This part carries the steered drive wheel of a floor scrubber between two frame rails. Datum: kingpin axis; x left, y rearward.

- Rails lie on top: outer faces at x ±300, inner faces at ±260.
- Kingpin housing, from above: body 88 mm, flange 130 mm, four M8 screws on a 111 mm circle at 45°.
- Gearmotor, on top at y −135: spigot 50 mm, four M6 threads on a 65 mm circle at 45°.
- A gear turns 26 mm below the rails. It carries a stop, a 16 mm screw head at radius 88, straight behind the axis when driving ahead. Steering must stop just past ±90°.
- Cables pass at (±160, −145) and (215, 0) in grommets for 40 mm holes.
- A cross member's rear face is at y −215.
- Brackets join the underside: two near the front edge, and the side brush's between (−286, −127) and (−219, −60).
- Load: 4 kN upward from the wheel, doubled over sills.
- 300 a year.

The wheel's force bends the part between the rails: 4 kN × 520 mm / 4 = 520 Nm. The weakest section runs through both large holes, where 330 mm of depth leaves 191 mm. At 15 mm thick it sees 73 MPa, or 145 MPa over a sill. A 10 mm plate would reach 326 MPa there, above the yield of S235.

So it is one flat laser-cut plate, 600 × 330 × 15 mm, as wide as the rails' outer faces and starting at the cross member. It is welded in and coated with the frame. The thickness also gives the M8 housing screws and the M10 stop screws a full thread, without nuts.

The housing sits in a hole of 88.4 mm and the motor's spigot in one of 50.4 mm, which holds the gears' centre distance of 135 mm to within 0.4 mm. The teeth have 0.5 mm of backlash, and 0.4 mm closer still leaves them 0.2 mm. Two stop screws at ±102.5° meet the moving head at about 92°.

The part in FreeCAD (millimetres):

```python
"""Steering plate. Here y runs from the bumper's face, with the kingpin's axis at 385, and z from the floor."""

import math
import FreeCAD as App
import Part
from FreeCAD import Vector

CLEAR = {3: 3.4, 4: 4.5, 5: 5.5, 6: 6.6, 8: 9, 10: 11}  # holes that let a screw pass

DECK = 437
FLOOR_T = 5
RAIL_X = 280
RAIL = (40, 60, 4)
RAIL_LOW = DECK - FLOOR_T - RAIL[1]
STEER_Y = 385
MODULE = 2.5
GEAR_TEETH = 90
PINION_TEETH = 18
PINION_Y = STEER_Y - MODULE * (GEAR_TEETH + PINION_TEETH) / 2
PLATE_T = 15
PLATE_Z = RAIL_LOW - PLATE_T
STEER, PINION = Vector(0, STEER_Y, 0), Vector(0, PINION_Y, 0)
STEER_RANGE, STOP_R = 90, 88


def polar(centre, r, angle):
    a = math.radians(angle)
    return centre + Vector(r * math.cos(a), r * math.sin(a), 0)


def ring(centre, r, n, start=45):
    return [polar(centre, r, start + 360 * k / n) for k in range(n)]


HOUSING_SCREWS = ring(STEER, 55.5, 4)
GEARMOTOR_SCREWS = ring(PINION, 32.5, 4)
STOP_SCREWS = [polar(STEER, STOP_R, 90 + s * (STEER_RANGE + 12.5)) for s in (1, -1)]
FRAME_X = RAIL_X + RAIL[0] / 2
LANES = (80, 160, 228)
DROPS = [Vector(LANES[1], 240, 0), Vector(-LANES[1], 240, 0), Vector(215, STEER_Y, 0)]


def holes_at(points, d):
    """Holes through the plate's whole thickness."""
    return [Part.makeCylinder(d / 2, PLATE_T + 2, Vector(p.x, p.y, PLATE_Z - 1)) for p in points]


plate = Part.makeBox(2 * FRAME_X, 500 - 170, PLATE_T, Vector(-FRAME_X, 170, PLATE_Z))
plate = plate.makeFillet(5, [e for e in plate.Edges if e.BoundBox.ZLength > PLATE_T / 2])

holes = holes_at([STEER], 88.4)
holes += holes_at([PINION], 50.4)
holes += holes_at(DROPS, 40)
holes += holes_at(HOUSING_SCREWS, 8)
holes += holes_at(GEARMOTOR_SCREWS, CLEAR[6])
holes += holes_at(STOP_SCREWS, 10)

result = plate.cut(holes)
Part.show(result)
```
